This part joins a quadcopter's frame to the hollow landing foot below it. Positions are in mm from the floor under the craft's centre: x right, y forward, z up.

- Frame: a flat plate with its underside at z = 80 and captive M3 nuts at (±11, ±7.5). The screws come from below.
- Foot: four bosses end in the plane y = -16, at (±14.5, 32) and (±8, 24.5) in x and z. They take 2.9 mm self-tapping screws, driven from the nose's side.
- Frame bolts at (±4.2, ±28.5) must stay reachable from below.
- Load: the craft's 21 N on the ground, centred at y = 0. In flight only the empty foot hangs from it.
- Strong sun, -10 to 40 °C.
- 12,000 a year.

The frame's nuts and the foot's bosses lie in planes at right angles, so I make a box, open below, whose rear wall runs on down as a tongue. The box is 38 mm wide at its rim and 44 mm high, with 2.2 mm walls and a 2.5 mm top. Its open underside lets a driver reach the four frame screws. It ends at y = -16 and 14, well inside the frame bolts.

Sunlight and the yearly number point to moulded ASA. The mould opens vertically with 1 degree of draft on the box, and one slide forms the flat rear face and the tongue's four 3.2 mm holes.

The tongue is the weak place, because the foot's load acts about 15 mm in front of it. Standing, 21 x 15 = 315 N mm on the section through the upper holes gives about 13 MPa. That is safe at rest, but a hard landing can break it, and this needs a test.

The part in CadQuery (millimetres):

```python
"""Mount bracket. A box, open below, whose rear wall runs on down as a tongue; z as in the craft"""

import math
import cadquery as cq

M3_CLEAR = 3.2
DRAFT = 0.6
CORE_DRAFT = 1
BOTTOM_Z = 80
BRACKET_SCREW = (11, 7.5)
MOUNT_WALL = 2.2
MOUNT_BOSSES = [(14.5, 32), (8, 24.5)]
BRACKET_W, BRACKET_YS, BRACKET_R, BRACKET_WEB, BRACKET_Z = 38, (-16, 14), 3.2, 2.5, 36
TONGUE_HALF = [(BRACKET_W / 2, BRACKET_Z), (18.7, 29), (11.5, 20.8)]
TONGUE_R = 2


def both_sides(half):
    return [*half, *[(-x, y) for x, y in reversed(half)]]


def pair(x, y):
    return [(x, y), (-x, y)]


BRACKET_FACE = cq.Plane.named("XZ", origin=(0, BRACKET_YS[0], 0))
MOUNT_SCREWS = [p for boss in MOUNT_BOSSES for p in pair(*boss)]
SLOPE = math.tan(math.radians(DRAFT))


def side_profile(points, reach):
    """A prism across x through points (y, z)."""
    return cq.Workplane("YZ").polyline(points).close().extrude(reach, both=True)


def tongue_y(z):
    """The drafted face of the bracket's tongue."""
    return BRACKET_YS[0] + MOUNT_WALL - SLOPE * (BRACKET_Z - z)


def drafted_block(width, y0, y1, height, radius, corners):
    """A block that stands on the rim and narrows upwards, with the chosen corners rounded."""
    profile = cq.Sketch().rect(width, y1 - y0).vertices(corners).fillet(radius)
    return (
        cq.Workplane("XY", origin=(0, (y0 + y1) / 2, BRACKET_Z))
        .placeSketch(profile)
        .extrude(height, taper=CORE_DRAFT)
    )


(rear, front), height = BRACKET_YS, BOTTOM_Z - BRACKET_Z
foot = TONGUE_HALF[-1][1]

tongue = (
    cq.Workplane(BRACKET_FACE)
    .polyline(both_sides(TONGUE_HALF))
    .close()
    .extrude(-MOUNT_WALL)
    .edges("|Y and (not >Z)")
    .fillet(TONGUE_R)
    .intersect(
        side_profile(
            [(rear, foot), (tongue_y(foot), foot), (tongue_y(BRACKET_Z), BRACKET_Z), (rear, BRACKET_Z)],
            BRACKET_W,
        )
    )
)

# the rear wall is flat and upright, the other sides are drafted
behind = cq.Workplane(BRACKET_FACE).rect(2 * BRACKET_W, 4 * BOTTOM_Z).extrude(2 * MOUNT_WALL)
room = drafted_block(
    BRACKET_W - 2 * MOUNT_WALL,
    rear + MOUNT_WALL,
    front - MOUNT_WALL,
    height - BRACKET_WEB,
    BRACKET_R - 2,
    None,
)

bracket = (
    drafted_block(BRACKET_W, rear - MOUNT_WALL, front, height, BRACKET_R, ">Y")
    .cut(behind)
    .cut(room)
    .union(tongue)
    .copyWorkplane(cq.Workplane("XY", origin=(0, 0, BOTTOM_Z)))
    .rarray(2 * BRACKET_SCREW[0], 2 * BRACKET_SCREW[1], 2, 2)
    .hole(M3_CLEAR + 0.2, 2 * BRACKET_WEB)
    .copyWorkplane(cq.Workplane(BRACKET_FACE))
    .pushPoints(MOUNT_SCREWS)
    .hole(M3_CLEAR, 2 * MOUNT_WALL)
)

result = bracket
```
